- Job: carries the small gear motor that swings a ball launcher's head. The motor stands on top, with its shaft pointing down.
- Datum: the column's middle plane (x 0) and the ball duct's axis (y 0, rearward positive); mm.
- Motor: shaft at (−4.0, −10.7), with a boss 6.8 across and 1.1 high round it. Two M2.5 threads, 8 either side of the shaft along y.
- Column: on each side two ABS ribs, 1.7 thick at the plate's edge, centred at y −22 and −2. Grooves in them, 1.26 high, are 43.4 apart across the column. The side walls behind the ribs are about 47.8 apart at the narrow end.
- A crank turns 0.4 below the underside. Its hub, 10.4 across, passes the heads of the motor's screws (5 across, 2.1 high) by 0.3; its disc, 17 across, starts 4.5 below the underside.
- Load: 0.2 N m about the shaft, and 80 N from the drive rod at 45° to x.
- It slides in sideways or is closed in by the column's second half; no screws to the column.
- 20,000 a year, indoors.

The 1.26 mm grooves call for a thin plate, and a gearbox held by two M2.5 screws calls for a stiff one that won't creep under their heads. Steel DC01 of 1.21 mm does both. At this volume a compound die cuts outline and holes in one stroke, so they stay true to each other.

The plate is 43 mm wide, 0.2 mm clear of each groove's bottom. Between the ribs it widens into a tab on each side, 17.8 mm long in an 18.3 mm gap. The tabs fix it fore and aft without a screw. Of the rod's 80 N, 57 N acts that way, on two tab ends. With 0.6 mm roundings at the tabs' roots too, each would keep a flat of only 0.6 x 1.21 mm: 39 MPa, about where ABS yields. Such a rounding would also meet the rib's edge some 0.15 mm before the flat does, and crush it. The rod also pushes the plate sideways against the grooves' bottoms, and there even a small rounding would strike that edge. So the tabs' roots have round notches in the plate's edge instead, right beside the tabs, 0.6 mm wide and 0.3 mm deep. Even with the plate pushed over by its 0.2 mm, the ends bear on at least 0.8 x 1.21 mm each, at up to 29 MPa.

The hole round the shaft is 7 mm. The motor's boss is 1.1 mm high and so stays within the plate's thickness, clear of the crank. The screw holes are 2.7 mm.

The model, in build123d:

```python
"""Motor plate."""

from functools import cache
from math import cos, radians, sin, sqrt, tan
from build123d import *

DRAFT = 0.6
UPPER_BEND_R = 42
SWEEP_Y = -UPPER_BEND_R
CRANK_RADII, LEVER_R, ROD_L, LEVER_ANGLE = (5.2, 3.9, 2.6), 20, 25, 45  # 15, 11 or 7.5 degrees each way; the lever's angle from +x at mid swing
PLATE_T = 1.21
PLATE_HALF = 21.5
COMB_Y = (-22, -2)
SWEEP_SHAFT = 4
SWEEP_HOLES = 8
CRANK_R = CRANK_RADII[0]


def polar(r, angle, centre=(0, 0)):
    return centre[0] + r * cos(radians(angle)), centre[1] + r * sin(radians(angle))


def slope(angle):
    return tan(radians(angle))


def level(z):
    return Plane.XY.offset(z)


def outline(corners, radius=0):
    """A sketch through corners (u, v), or (u, v, radius) where one has a radius of its own."""
    with BuildSketch() as sketch:
        with BuildLine():
            Polyline([c[:2] for c in corners], close=True)
        make_face()
        for c in corners:
            if r := c[2] if len(c) > 2 else radius:
                fillet(sketch.vertices().sort_by_distance(c[:2])[0], r)
    return sketch.sketch


def mirrored(half):
    return half + [(-c[0], *c[1:]) for c in reversed(half)]


def cones(spots, d, plane, height, draft):
    way = plane.z_dir * (1 if height > 0 else -1)
    feet = [Plane(plane.from_local_coords(spot), x_dir=plane.x_dir, z_dir=way) for spot in spots]
    return [Solid.make_cone(d / 2, d / 2 - abs(height) * slope(draft), abs(height), f) if draft else Solid.make_cylinder(d / 2, abs(height), f) for f in feet]


def posts(spots, d, plane, height, draft=DRAFT, mode=Mode.ADD):
    """Round bosses, of diameter d where they stand on the plane."""
    add(cones(spots, d, plane, height, draft), mode=mode)


def holes(spots, d, plane, depth, draft=0):
    posts(spots, d, plane, depth, draft, Mode.SUBTRACT)


CRANK_AT = polar(ROD_L, LEVER_ANGLE + 90, polar(sqrt(LEVER_R**2 - CRANK_R**2), LEVER_ANGLE, (0, SWEEP_Y)))
TAB_ENDS, EDGE_R = (COMB_Y[0] + 1.1, COMB_Y[1] - 1.1), 0.6
NOTCH_W, NOTCH_R, NOTCH_X = 0.6, 0.25, PLATE_HALF - 0.3  # beside the tabs, so that their ends bear flat on the ribs, even with the plate pushed over
FRONT_NOTCH, REAR_NOTCH = [[(PLATE_HALF, y + s * NOTCH_W, 0), (NOTCH_X, y + s * NOTCH_W, NOTCH_R), (NOTCH_X, y, NOTCH_R)] for y, s in zip(TAB_ENDS, (-1, 1))]
PLATE_SIDE = [(PLATE_HALF, COMB_Y[0] - 4, EDGE_R), *FRONT_NOTCH, *[(PLATE_HALF + 1.8, y, EDGE_R) for y in TAB_ENDS], *reversed(REAR_NOTCH), (PLATE_HALF, COMB_Y[1] + 4, EDGE_R)]
PLATE_OUTLINE = mirrored(PLATE_SIDE)
PLATE_BORE, PLATE_HOLE = SWEEP_SHAFT + 3, 2.7
PLATE_SCREWS = [(CRANK_AT[0], CRANK_AT[1] + s * SWEEP_HOLES) for s in (-1, 1)]


@cache
def make_motor_plate():
    with BuildPart() as part:
        extrude(outline(PLATE_OUTLINE), PLATE_T)
        holes([CRANK_AT], PLATE_BORE, level(0), PLATE_T)
        holes(PLATE_SCREWS, PLATE_HOLE, level(0), PLATE_T)
    return part.part


result = make_motor_plate()
```
